- Shows the minutes on a wristwatch dial; 10,000 a year.
- Heights are measured from the dial's back face towards the glass.
- It sits on the cannon pinion's end, a steel seat of 1.41 mm diameter between heights 1.00 and 1.45 mm, and must not slip when the time is set or the watch is knocked.
- The hour hand's front face is at 0.95 mm, the seconds hand's back face at 1.80 mm. Both sweep past it.
- The minute track is a ring of ticks from 12.6 to 13.4 mm radius. The hand should point at it without hiding it.
- Dry, closed case; the hand must stay bright for years.

The seat is only 0.45 mm long, so I use all of it: a socket 0.45 mm high and 2.3 mm across, reamed to 1.40 mm for a press of 0.01 mm. A blade that thick would leave only 0.05 mm to the hour hand. I make the blade 0.2 mm thick and set it at the socket's outer end. It then runs 0.30 mm from the hour hand and 0.35 mm from the seconds hand.

It is 12.5 mm long and stops 0.1 mm short of the minute track. The blade is 0.9 mm wide, and over the last 1.5 mm it narrows to 0.16 mm, which points at a single tick.

C260 brass blanks cleanly and takes a press fit on hard steel without cracking. The blade is milled down to 0.2 mm beside the socket while it is still part of the 0.45 mm sheet, and the outline is blanked after that: a tip 0.16 mm wide would bend if it were blanked in the full 0.45 mm. The hand is then nickel-plated to stay bright, and the bore reamed last, since even 2 µm of nickel on its wall would raise the press from 0.010 to 0.014 mm.

CAD program (CadQuery, mm):

```python
"""Minute hand, drawn face down: Z = 0 is its front face, 1.45 mm from the dial's back face, and +Z points to the dial."""

import cadquery as cq

SEATS = {"Centre": 1.1, "Third": 0.5, "Fourth": 0.5, "Escape": 0.38, "Fork": 0.4, "Roller": 0.6, "Balance": 0.7, "Collet": 0.6, "Ratchet": 0.75, "Reduction": 0.65,
         "Minute": 1.0, "Hour": 2.1, "Minute hand": 1.4, "Seconds hand": 0.6, "Seconds pipe": 0.3}  # bores that are pressed on arbors
WHEEL_T = 0.2

SOCKET_H = 0.45
bore = SEATS["Minute hand"]
length = 12.5
width = 0.9
tail = 0
socket = SOCKET_H

hand = (
    cq.Workplane("XY")
    .polyline([(-tail, -width / 2), (length - 1.5, -width / 2), (length, -0.08), (length, 0.08), (length - 1.5, width / 2), (-tail, width / 2)])
    .close()
    .extrude(WHEEL_T)
    .union(cq.Workplane("XY").circle((bore + 0.9) / 2).extrude(socket))
    .faces(">Z")
    .workplane(origin=(0, 0, 0))
    .hole(bore)
)

result = hand
```
